At 160 a year, we need the cap that joins a reducer's output to the shell of a wheel drum and closes that end against spray. Take the drum's end face as datum and measure inward. The reducer's output is 62 mm in diameter and its face lies at 18, with six M4 threads on a 46 circle and two 5 mm dowel holes opposite each other on the same circle, each midway between two threads. Its fixed case, 74 across, begins at 21. The shell's bore is 151.5 for 12 mm, then 150.5, with six radial M4 screws at 6.5. A 56 mm hub cover seats at 6, under the six hub screws, with a 22 mm pilot 5 long. The cap passes 92 N m at peak and about 850 N across the axis.

The torque decides the hub. Two dowels on a 46 mm circle each take 92 / 0.046 = 2.0 kN. Pressed 8 mm deep into the cap, they bear on it with 2,000 / (5 x 8) = 50 MPa, which 6061-T6 stands well. The hub plate is 12 mm thick for them. A 62.03 bore, 2 mm deep, does the centring. The dowels are therefore diamond pins, whose relieved heads bear only round the hub and leave their distance free. The line through them must still pass the bore's centre, so the dowel holes need a position tolerance of 0.04 to it.

I turn the cap and mill six pockets 16 mm deep, which leave a 4 mm web ending 1 mm short of the reducer's case. Right beside the hub the centring bore thins this web to 2 mm. That neck is 143 mm long between the ribs, and even without their help the peak torque, 92 / 0.0305 = 3.0 kN there, shears it with only 3,000 / (143 x 2) = 10 MPa. The 8 mm ribs between them stand behind the radial rim screws, whose threads are deeper than the 5.2 mm rim. A 2.5 mm O-ring seals the rim. Each hub screw passes a 7 mm recess, 0.8 deep, for a small O-ring, so cap and reducer still meet metal on metal.

CAD program (build123d, mm):

```python
"""Inner cap."""

import math
from build123d import *

DRUM_L = 200
DRUM_GAP = 17
DRUM_END = DRUM_GAP + DRUM_L
BAND_L = 13
RIM_SCREWS = 6
SHELL_BORE = 150.5
CAP_SEAT = 151.5
CAP_STEP = 12
CAP_L = 20
RIM_BORE, RIB_W, RIB_SUNK, DISH, CAP_HUB = 141, 8, 2, 16, 6
HUB_RING = 5
HUB_CORD = 1
HUB_SEAT = 0.8
DOWEL_D = 5
DOWEL_L = 16
GEAR_Z = 180
OUTPUT_D = 62
OUTPUT_PCD = 46
OUTPUT_H = 19
COVER_D = 56
COVER_PILOT = 22
COVER_PILOT_L = 5
DOWEL_FIT = 0.02
PITCH = {2: 0.4, 2.5: 0.45, 3: 0.5, 4: 0.7, 5: 0.8, 6: 1, 8: 1.25, 12: 1.75}
CLEAR = {2: 2.4, 2.5: 2.9, 3: 3.4, 4: 4.5, 5: 5.5, 6: 6.6, 8: 9, 12: 13}
X = Vector(1, 0, 0)
Z = Vector(0, 0, 1)
DOWN = (Align.CENTER, Align.CENTER, Align.MAX)


def polar(r, angle):
    return r * math.cos(math.radians(angle)), r * math.sin(math.radians(angle))


def spots(points, out):
    """Places on a face whose outward normal is out."""
    return [Plane(p, z_dir=out).location for p in points]


def bolt_circle(d, count, z, out, start=0):
    return spots([(*polar(d / 2, start + k * 360 / count), z) for k in range(count)], out)


def radial(r, angles, heights):
    return [Rot(0, 0, a) * Plane((r, 0, z), z_dir=X).location for z in heights for a in angles]


def sunk(places, depth):
    return [p * Pos(0, 0, -depth) for p in places]


def drill(places, d, depth, above=0):
    with Locations(*sunk(places, -above)):
        Cylinder(d / 2, depth + above, align=DOWN, mode=Mode.SUBTRACT)


def tap(places, m, depth):
    """A blind thread, with the core hole that the tap needs under it."""
    drill(places, m, depth)
    drill(places, m - PITCH[m], depth + 1.6 * PITCH[m])


def profile(*corners):
    """Half section of a turned piece, through corners (diameter, z) or (diameter, z, chamfer)."""
    plain, points = [Vector(c[0] / 2, c[1]) for c in corners], []
    for k, (corner, p) in enumerate(zip(corners, plain)):
        beside = (plain[k - 1], plain[(k + 1) % len(plain)])
        points += [p + (q - p).normalized() * corner[2] for q in beside] if len(corner) > 2 else [p]
    with BuildSketch(Plane.XZ) as section:
        Polygon(*points, align=None)
    return section.sketch


HUB_FACE = DRUM_END - GEAR_Z - OUTPUT_H  # where the inner cap seats on the reducer
RIM_ANGLES = [k * 360 / RIM_SCREWS for k in range(RIM_SCREWS)]


def cap_rim():
    """An end cap's corners from its outer face at z = 0, over the seat and the O-ring's groove, to its inner face."""
    seat, nose, root = CAP_SEAT - 0.1, SHELL_BORE - 0.1, SHELL_BORE - 4
    return [(RIM_BORE, RIB_SUNK), (RIM_BORE, 0, 0.5), (seat, 0, 0.5), (seat, CAP_STEP), (nose, CAP_STEP), (nose, CAP_STEP + 2), (root, CAP_STEP + 2),
            (root, CAP_STEP + 5.5), (nose, CAP_STEP + 5.5), (nose, CAP_L, 0.8)]


def cap_pockets(hub):
    with BuildSketch() as pockets:
        Circle(RIM_BORE / 2)
        Circle(hub / 2, mode=Mode.SUBTRACT)
        with PolarLocations(RIM_BORE / 4, RIM_SCREWS):
            Rectangle(RIM_BORE / 2 + 2, RIB_W, mode=Mode.SUBTRACT)
        fillet(pockets.vertices(), 4.5)
    return pockets.sketch


seat, floor = HUB_FACE, CAP_HUB + COVER_PILOT_L + 0.5
with BuildPart() as cap:
    revolve(profile(*cap_rim(), (OUTPUT_D + 0.03, CAP_L, 0.5), (OUTPUT_D + 0.03, seat), (0, seat), (0, floor), (COVER_PILOT, floor), (COVER_PILOT, CAP_HUB, 0.5),
                    (COVER_D + 1, CAP_HUB), (COVER_D + 1, RIB_SUNK)), Axis.Z)
    extrude(cap_pockets(COVER_D + 5), DISH, mode=Mode.SUBTRACT)
    holes = bolt_circle(OUTPUT_PCD, 6, seat, Z)
    drill(holes, CLEAR[4], seat)
    drill(holes, HUB_RING + 2 * HUB_CORD, HUB_SEAT)
    drill(bolt_circle(OUTPUT_PCD, 2, seat, Z, 90), DOWEL_D - DOWEL_FIT, DOWEL_L / 2)  # two dowels take the torque: 2 kN each at 92 N m
    tap(radial(CAP_SEAT / 2, RIM_ANGLES, [BAND_L / 2]), 4, 8.2)

result = cap.part
```
